One valve at the top of each return bar lets air out. Its lever must look and feel different from the moulded plastic handles below it, so that nobody takes it for a server's valve.

Distances from the valve's axis: the valve's flat is at 10.5. The lever's seat, a washer, is at 15.2. The stem ends at 17.8; it is 6 across with flats 4.5 apart, and takes an M3 screw with a 7 mm washer that must clamp the lever firmly. Shut, the lever points toward the supply bar, whose valves begin 42 away.

The estimated torque is 0.25 N m, and fingers should get behind the lever's end. A 40 N push at that end must not bend it. Only 500 are needed a year.

Bare steel among coloured plastic is the clearest mark, and 500 a year doesn't pay for a mould. So the lever is laser cut from 3 mm 304 sheet, cranked on a brake and polished.

The stem stands only 2.6 out of the seat, so the screw's washer lands on the lever, with 0.4 left to the stem's end.

The lever is 11 wide with round ends and reaches 33.4 from the stem, well short of the supply valves. Turning takes 250/33.4 = 7.5 N.

Two opposite bends of 22° move the outer part 4.5 outward. That leaves about 9 mm between its end and the plane of the valve's flat, enough for a fingertip. 

The double-flat hole has 0.3 of play on the stem and lies in the straight root, clear of the first bend. It leaves 3.1 of steel a side, which a 40 N push loads to 40 x 33.4/(6.2 x 3²/6) = 144 MPa; 304 yields at 205.

The model, in FreeCAD:

```python
"""Vent lever. A cranked steel lever marks the top valve of the return bar as the vent.

The origin is on the stem's axis at the lever's seat, 15.2 from the valve's axis; z points outward along the stem.
"""

import math

import FreeCAD as App
import Part
from FreeCAD import Vector

STEM_D = 6
STEM_AF = 4.5
LEVER_T, LEVER_W, LEVER_ROOT, LEVER_CRANK, LEVER_TIP, LEVER_ANGLE, LEVER_BEND_R = 3, 11, 10, 10, 10, 22, 4
LEVER_HOLE_PLAY = 0.3


def stem(height, play=0):
    width = STEM_AF + play
    flats = Part.makeBox(width, 2 * STEM_D, height, Vector(-width / 2, -STEM_D, 0))
    return Part.makeCylinder((STEM_D + play) / 2, height).common(flats)


def bend(radius, angle):
    """Offset along an upward bend that starts level."""
    a = math.radians(angle)
    return Vector(0, radius * math.sin(a), radius * (1 - math.cos(a)))


r = LEVER_BEND_R + LEVER_T / 2
sin_a = math.sin(math.radians(LEVER_ANGLE))
cos_a = math.cos(math.radians(LEVER_ANGLE))
inner = bend(LEVER_BEND_R, LEVER_ANGLE)
inner_mid = bend(LEVER_BEND_R, LEVER_ANGLE / 2)
outer = bend(LEVER_BEND_R + LEVER_T, LEVER_ANGLE)
outer_mid = bend(LEVER_BEND_R + LEVER_T, LEVER_ANGLE / 2)
tip_y = LEVER_ROOT + 2 * r * sin_a + LEVER_CRANK * cos_a + LEVER_TIP

# cranked strip, seen from the side; both ends run past the outline
crank = Vector(0, LEVER_CRANK * cos_a, LEVER_CRANK * sin_a)
up = Vector(0, 0, LEVER_T)

b0 = Vector(-LEVER_W, -LEVER_W, 0)
b1 = Vector(-LEVER_W, LEVER_ROOT, 0)
b2 = b1 + outer
b3 = b2 + crank
b4 = b3 + inner
b5 = b4 + Vector(0, LEVER_TIP + LEVER_W, 0)

t5 = b5 + up
t4 = b4 + up
t3 = t4 - outer
t2 = t3 - crank
t1 = b1 + up
t0 = b0 + up

profile = Part.Wire([
    Part.makeLine(b0, b1),
    Part.Arc(b1, b1 + outer_mid, b2).toShape(),
    Part.makeLine(b2, b3),
    Part.Arc(b3, b4 - inner_mid, b4).toShape(),
    Part.makeLine(b4, b5),
    Part.makeLine(b5, t5),
    Part.makeLine(t5, t4),
    Part.Arc(t4, t4 - outer_mid, t3).toShape(),
    Part.makeLine(t3, t2),
    Part.Arc(t2, t1 + inner_mid, t1).toShape(),
    Part.makeLine(t1, t0),
    Part.makeLine(t0, b0),
])
strip = Part.Face(profile).extrude(Vector(2 * LEVER_W, 0, 0))

# rounded outline, seen from above
half_w = LEVER_W / 2
end_y = tip_y - half_w
slot = Part.Wire([
    Part.makeLine(Vector(half_w, 0, 0), Vector(half_w, end_y, 0)),
    Part.Arc(Vector(half_w, end_y, 0), Vector(0, tip_y, 0), Vector(-half_w, end_y, 0)).toShape(),
    Part.makeLine(Vector(-half_w, end_y, 0), Vector(-half_w, 0, 0)),
    Part.Arc(Vector(-half_w, 0, 0), Vector(0, -half_w, 0), Vector(half_w, 0, 0)).toShape(),
])
outline = Part.Face(slot).extrude(Vector(0, 0, 4 * LEVER_T))

result = strip.common(outline).cut(stem(4 * LEVER_T, LEVER_HOLE_PLAY))
Part.show(result)
```
